Below a turbomolecular pump's blades, a smooth, spinning 74 mm sleeve must drive gas down along a fixed wall towards 4 mbar; it turns clockwise seen from above at 60,000 rpm, and its radius grows by up to 0.14 mm. The wall part hangs on the base's rim, 90 mm inside and 107.96 mm outside, in a 108 mm housing bore; from that rim the sleeve spans -39 to 6.25 mm, 100 mm blades follow, and at 10 mm lies a vane disc, gripped by a spacer of 101.5 mm bore whose 106 mm cuff reaches down to 8.5 mm. An inner stator's flange, 82.08 mm across, is shrunk in from -48 to -44 mm, and vent air, metered by a 0.4 mm hole, arrives in front at 7 mm and should enter below the blades on the far side; yearly need, 300.

The sleeve can only push gas down if the wall gives it channels to follow. I turn the part from 6061 aluminium and chase six helical grooves in its bore, 6 mm wide and 2 mm deep. With a 48 mm lead they lie 8 mm apart, leaving 2 mm lands against backflow. They're right-handed, so clockwise drag carries the gas down, and they're open at both ends.

The bore is 74.7 mm. Its 0.35 mm gap shrinks to 0.21 mm when the sleeve is fast and hot. The wall is 6.15 mm thick, or 4.15 mm behind the grooves.

Only the top 8 mm of the hanging part fits the base closely, at 89.96 mm; the rest is 87 mm, so it goes in easily. The flange's upper end has a 105.95 mm step for the spacer's cuff.

A groove round the flange leads the vent air to a single 2 mm hole at the back. That has 25 times the metering hole's area, so it doesn't throttle the flow.

The part in FreeCAD (millimetres):

```python
"""Drag stator."""

import FreeCAD as App
import Part
from FreeCAD import Vector


def steps(z, *lands):
    """Lathe profile [(diameter, z), ...] from z upward; each land is (diameter, z at which it ends)."""
    starts = [z] + [end for _, end in lands]
    return [p for start, (d, end) in zip(starts, lands) for p in ((d, start), (d, end))]


FLOOR_T = 15
BASE_H = 102
STACK_BORE = 108
SPIGOT_H = 7
WELL_D = 90
BASE_TOP = BASE_H + SPIGOT_H
Z_BASE = FLOOR_T
Z_STACK = 134
SPACER_ID = 101.5
CUFF_D = 106
STEP_D, STEP_H = CUFF_D - 0.05, 1.8
FINE = dict(pitch=7.5, root=37, vane=20, blade=20, blades=32)
SLEEVE_OD = 2 * FINE["root"]
DRAG_GAP, DRAG_STARTS, DRAG_LEAD, DRAG_W, DRAG_DEEP = 0.35, 6, 48, 6, 2
DRAG_BORE, DRAG_LOW, DRAG_HIGH, DRAG_TOP = SLEEVE_OD + 2 * DRAG_GAP, -44, 3.5, Z_STACK - Z_BASE - BASE_TOP
DRAG_SEAT = 82
DRAG_END = -48
BLEED_Z, BLEED_D, BLEED_GROOVE = 5, 2, (105, 3)  # leads the vent's air round to the far side and in under the last blades
DRAG_OUT = steps(DRAG_END, (WELL_D - 3, -10)) + steps(-8, (WELL_D - 0.04, 0), (STACK_BORE - 0.4, DRAG_TOP - STEP_H), (STEP_D, DRAG_TOP))
DRAG_IN = steps(DRAG_END, (DRAG_SEAT, DRAG_LOW), (DRAG_BORE, DRAG_HIGH), (SPACER_ID, DRAG_TOP))
AXIS = Vector(0, 0, 1)


def section(outside, inside):
    """Half section between two lathe profiles."""
    points = [Vector(d / 2, 0, z) for d, z in outside + inside[::-1]]
    return Part.Face(Part.makePolygon(points + points[:1]))


def groove(d0, d1, z, width):
    """Square groove between two diameters, centred on z."""
    half = section(steps(z - width / 2, (d1, z + width / 2)), steps(z - width / 2, (d0, z + width / 2)))
    return half.revolve(Vector(), AXIS, 360)


def drag_channel(d, depth, width, low, high):
    """One helical groove in the face of diameter d; it runs out at both ends."""
    helix = Part.makeHelix(DRAG_LEAD, high - low + width + 1, d / 2)
    r0, r1 = d / 2 - depth, d / 2 + depth
    profile = Part.makePolygon([
        Vector(r0, 0, -width / 2),
        Vector(r1, 0, -width / 2),
        Vector(r1, 0, width / 2),
        Vector(r0, 0, width / 2),
        Vector(r0, 0, -width / 2),
    ])
    channel = Part.Wire(helix).makePipeShell([profile], True, True)
    return channel.translated(Vector(0, 0, low - (width + 1) / 2))


channel = drag_channel(DRAG_BORE, DRAG_DEEP, DRAG_W, DRAG_LOW, DRAG_HIGH)
stator = section(DRAG_OUT, DRAG_IN).revolve(Vector(), AXIS, 360)
stator = stator.cut(groove(BLEED_GROOVE[0], STACK_BORE, BLEED_Z, BLEED_GROOVE[1]))
stator = stator.cut(Part.makeCylinder(BLEED_D / 2, 5, Vector(0, STACK_BORE / 2, BLEED_Z), Vector(0, -1, 0)))
for i in range(DRAG_STARTS):
    stator = stator.cut(channel.rotated(Vector(), AXIS, i * 360 / DRAG_STARTS))

result = stator
Part.show(result)
```
